Each time a model aeroplane is rigged, its left wing slides onto two spars and plugs into the pod. This part closes the wing's foam root and carries what mates there. Datum: the main spar's axis on the mating face; y aft, z up, depth into the wing.
- Spar sleeves, flush with the face: 14 across at the datum, 10 across at y 93, z -2.
- Connector: body 36 x 12, centred at y 55, z -0.5, its front flush with the face. Its ears sit 6 deep and take 2.2 tapping screws 44 apart.
- Lock: a fork in the pod catches behind a 7 mm washer whose inner face stands 13.9 out from the mating face, at y -36, z -1. The way there is a hole 7.6 across; the fork's slot is 5.2 wide.
- Outward pull: 30 N.
- Foam begins 2 deep. The wing's section there spans z -15 to 13 at the lock, -17 to 18 at the spar and -14 to 10 at y 120. The pod's socket ends at y 124.
- 6,000 a year.

Foam can't hold screws or a lock, so a hard face has to spread their loads over it. I mould the rib in ABS, which glues well and takes tapping screws.

It is a plate 2 thick and 176 long, kept inside the wing's section so that it never catches in the pod's socket. The sleeves pass through two bores about 0.1 wider than themselves. They locate the rib on the foam while the glue sets, so no other pegs are needed.

The connector's window is 0.2 clear of its body all round. Behind the plate, two bosses 5 across bring the screw seats to 6 deep, which puts the connector's front flush with the face.

The lock's stud is moulded on: 5.1 across at its foot, so that the fork passes it, and 13.9 long. A screw in its cored end holds the washer. Round the screw's tip about 14 mm² of plastic remains, so 30 N gives 2.1 MPa.

The part in OpenSCAD (millimetres):

```openscad
// Left root rib, built about the aeroplane's origin: x runs into the wing, y aft, z up.
//
// The brief's datum, the main spar's axis on the mating face, lies at x 54.2, y 292, z 87.

$fn = 96;
eps = 0.001;

DRAFT = 1;  // mouldings: walls
PIN_DRAFT = 0.6;  // ribs and bores
GAP = 0.2;  // glue line, and play between mouldings
SOCKET_X = 52;
RIB = 2;
ROOT_X = SOCKET_X + 2 * RIB + GAP;
RIB_OUTLINE = [[236, 77], [262, 73], [300, 72], [412, 75], [412, 95], [360, 102], [300, 104], [262, 100], [236, 92]];
SPARS = [[292, 87, 12], [385, 85, 8]];  // station, height, diameter
PLUG_Y = 347;
PLUG_Z = 86.5;
PLUG_EARS = 22;
STUD_Y = 256;
CATCH_Z = 86;
CATCH_X = 40.5;

PLUG_BODY = [36, 12];
PLUG_LUG = 6;
PILOT = 1.9;  // the mouth of a cored hole for a 2.2 tapping screw
PLUG_SCREWS = [for (side = [1, -1]) [PLUG_Y + side * PLUG_EARS, PLUG_Z]];

face = ROOT_X - RIB;

// The modules below draw in the rib's plane: y and z across, x as the height.

// The rib's outline with its corners rounded by r, then drawn in by inset.
module outline(r, inset = 0) {
    offset(r = r - inset) offset(delta = -r) polygon(RIB_OUTLINE);
}

// The plate, narrowing by the draft from the root to the mating face.
module plate() {
    hull() {
        translate([0, 0, ROOT_X - eps]) linear_extrude(eps) outline(4);
        translate([0, 0, face]) linear_extrude(eps) outline(4, RIB * tan(DRAFT));
    }
}

// A round pin or hole of diameter d at start, narrowing by the draft.
module post(centre, d, start, end, draft) {
    length = abs(end - start);
    tip = d / 2 - length * tan(draft);
    translate([centre[0], centre[1], min(start, end)])
        cylinder(h = length, r1 = start < end ? d / 2 : tip, r2 = start < end ? tip : d / 2);
}

// The connector's window, its screws' pilot holes, and the bores that are so much wider than the spars.
module root_holes(start, end, wider = GAP) {
    translate([PLUG_Y, PLUG_Z, min(start, end)])
        linear_extrude(abs(end - start))
            offset(r = 2 + GAP) square([PLUG_BODY[0] - 4, PLUG_BODY[1] - 4], center = true);
    for (s = SPARS)
        post([s[0], s[1]], s[2] + wider + 0.15, start, end, PIN_DRAFT);
    for (at = PLUG_SCREWS)
        post(at, PILOT, start, end, PIN_DRAFT);
}

// The rib slides onto the ends of the two sleeves, which locate it on the foam.
module rib_holes() {
    root_holes(face + PLUG_LUG + 0.5, face - 0.5, 2 + GAP / 2);
}

module left_root_rib() {
    rotate([90, 0, 90])
        difference() {
            union() {
                plate();
                for (at = PLUG_SCREWS)
                    post(at, 5, ROOT_X - eps, face + PLUG_LUG, DRAFT);
                post([STUD_Y, CATCH_Z], 5.1, face + eps, CATCH_X - GAP, DRAFT);
            }
            rib_holes();
            post([STUD_Y, CATCH_Z], 2.1, CATCH_X - 1, CATCH_X + 9, PIN_DRAFT);
        }
}

left_root_rib();
```
